- This gear drives a 2 t carriage along a fixed rack at up to 1.2 m/s.
- Rack: module 4, straight teeth, 20°, hardened, 39 wide. Heights count up from its lower face.
- Shaft: upright, 55 across, its axis 60 from the rack's pitch line. It comes from above, ends at 19 and has a shoulder at 71.
- The shaft has a key 16 wide and an M16 thread in its end, for a washer 70 × 6 and a bolt head 10 high.
- Gear, washer and bolt must all stay above the rack's lower face, since floor plates pass below.
- Force at the teeth: 4.8 kN continuous, 12 kN at peak, both ways.
- Greased by a felt gear; wood dust around.
- 30 a year.

An axis 60 mm from the pitch line at module 4 means 30 teeth. The face is 35 wide, inside the rack's 39. At peak a tooth root sees about 12,000 / (35 × 4 × 0.36) = 240 N/mm², and the rack is hard, so I choose 16MnCr5: turned, hobbed, broached and case hardened, with the bore ground afterwards.

The space below is the awkward part. Washer and bolt head need 16 mm under the shaft's end, so I sink them into the gear: a recess 72 across and 17 deep. It leaves 19 mm of metal under the tooth roots.

The bore would then be short, so a hub 84 across runs up to the shaft's shoulder, 70 mm from the gear's lower face, which so stands 1 mm above the rack's. The washer clamps the gear against that shoulder. The keyway runs right through for the broach, with 10 mm of hub outside it.

CAD program (build123d, mm):

```python
"""Track pinion. Its lower face is at z = 0, which is 1 above the rack's lower face."""

import math
from build123d import *

def polar(radius, angle):
    return radius * math.cos(math.radians(angle)), radius * math.sin(math.radians(angle))


def anticlockwise(points):
    area = sum(a[0] * b[1] - b[0] * a[1] for a, b in zip(points, [*points[1:], points[0]]))
    return list(points) if area > 0 else list(points)[::-1]


def broken(profile, size=0.6):
    """A lathe profile with a lead-in chamfer on each square outside corner."""
    points, out = anticlockwise(profile), []
    for before, here, after in zip([points[-1], *points], points, [*points[1:], points[0]]):
        a, b = (Vector(*here[:2]) - Vector(*before[:2])).normalized(), (Vector(*after[:2]) - Vector(*here[:2])).normalized()
        square = a.cross(b).Z > 0.99 and here[0] > 0 and len(here) == 2
        out += [(here[0] - a.X * size, here[1] - a.Y * size), (here[0] + b.X * size, here[1] + b.Y * size)] if square else [here]
    return out


def gear_blank(profile):
    """Chamfered like any lathe profile, except at the rim that is hobbed."""
    tip = max(r for r, _ in profile)
    return [p[:2] for p in broken([(r, z, 0) if r == tip else (r, z) for r, z in profile])]


BACKLASH = 0.06  # in modules
TRACK_MODULE, TRACK_TEETH = 4, 30
TRACK_FACE, TRACK_KEYWAY = 35, (16, 31.8)  # DIN 6885
PINION_RECESS = 17  # takes the end washer and its bolt, so that neither hangs below the gear
TRACK_PINION = gear_blank([(36, 0), (64, 0), (64, TRACK_FACE), (42, TRACK_FACE), (42, 70), (27.5, 70), (27.5, PINION_RECESS), (36, PINION_RECESS)])
ADD = Mode.ADD
CUT = Mode.SUBTRACT


def outline(points, plane=Plane.XY):
    """Sketch of a polygon; a third number rounds that corner."""
    with BuildSketch(plane) as sketch:
        Polygon(*[p[:2] for p in anticlockwise(points)], align=None)
        for p in points:
            if len(p) > 2 and p[2]:
                fillet(sketch.vertices().sort_by_distance((p[0], p[1], 0))[0], p[2])
    return sketch.sketch


def spin(profile, plane=Plane.XY, mode=ADD):
    """Revolves a (radius, height) profile about the plane's normal."""
    half = Plane(origin=plane.origin, x_dir=plane.x_dir, z_dir=-plane.y_dir)
    revolve(outline(profile, half), Axis(plane.origin, plane.z_dir), mode=mode)


def rods(d, z0, z1, spots=((0, 0),), plane=Plane.XY, mode=ADD):
    with Locations(*[plane.location * Pos(p[0], p[1], (z0 + z1) / 2) for p in spots]):
        Cylinder(d / 2, z1 - z0, mode=mode)


def block(x0, x1, y0, y1, z0, z1, mode=ADD):
    with Locations((x0, y0, z0)):
        Box(x1 - x0, y1 - y0, z1 - z0, align=Align.MIN, mode=mode)


def involute_teeth(module, teeth, z0, z1, mode=ADD):
    """Spur gear of 20 degrees pressure angle, with a tooth on +x."""
    pitch = module * teeth / 2
    base, root, tip = pitch * math.cos(math.radians(20)), pitch - 1.25 * module, pitch + module
    roll = lambda r: math.tan(math.acos(min(base / r, 1))) - math.acos(min(base / r, 1))
    half = lambda r: math.degrees((math.pi * module / 2 - BACKLASH * module) / (2 * pitch) + roll(pitch) - roll(r))
    low = max(base, root)
    foot = half(low) + math.degrees(0.25 * (low - root) / root)
    with BuildSketch(Plane.XY.offset(z0)) as sketch:
        edges = []
        for k in range(teeth):
            at = 360 * k / teeth
            for side in (-1, 1):
                edges.append(Edge.make_three_point_arc(*[polar(r, at + side * half(r)) for r in (low, (low + tip) / 2, tip)]))
                if low > root:
                    edges.append(Edge.make_line(polar(root, at + side * foot), polar(low, at + side * half(low))))
            edges.append(Edge.make_line(polar(tip, at - half(tip)), polar(tip, at + half(tip))))
            edges.append(Edge.make_line(polar(root, at + foot), polar(root, at + 360 / teeth - foot)))
        add(Face(Wire.combine(edges)[0]))
    extrude(sketch.sketch, z1 - z0, dir=(0, 0, 1), mode=mode)


def gear_on(blank, module, teeth, z0, z1):
    """A turned blank whose rim is hobbed."""
    involute_teeth(module, teeth, z0, z1)
    under_root = module * (teeth / 2 - 1.5)
    rods(2 * under_root - 1, z0, z1, mode=CUT)
    spin([(min(r, under_root), z) for r, z in blank if r < module * teeth / 2 or z in (z0, z1)])


def broach(keyway, z0, z1):
    block(0, keyway[1], -keyway[0] / 2, keyway[0] / 2, z0, z1, CUT)


with BuildPart() as pinion:
    gear_on(TRACK_PINION, TRACK_MODULE, TRACK_TEETH, 0, TRACK_FACE)
    broach(TRACK_KEYWAY, 0, 70)

result = pinion.part
```
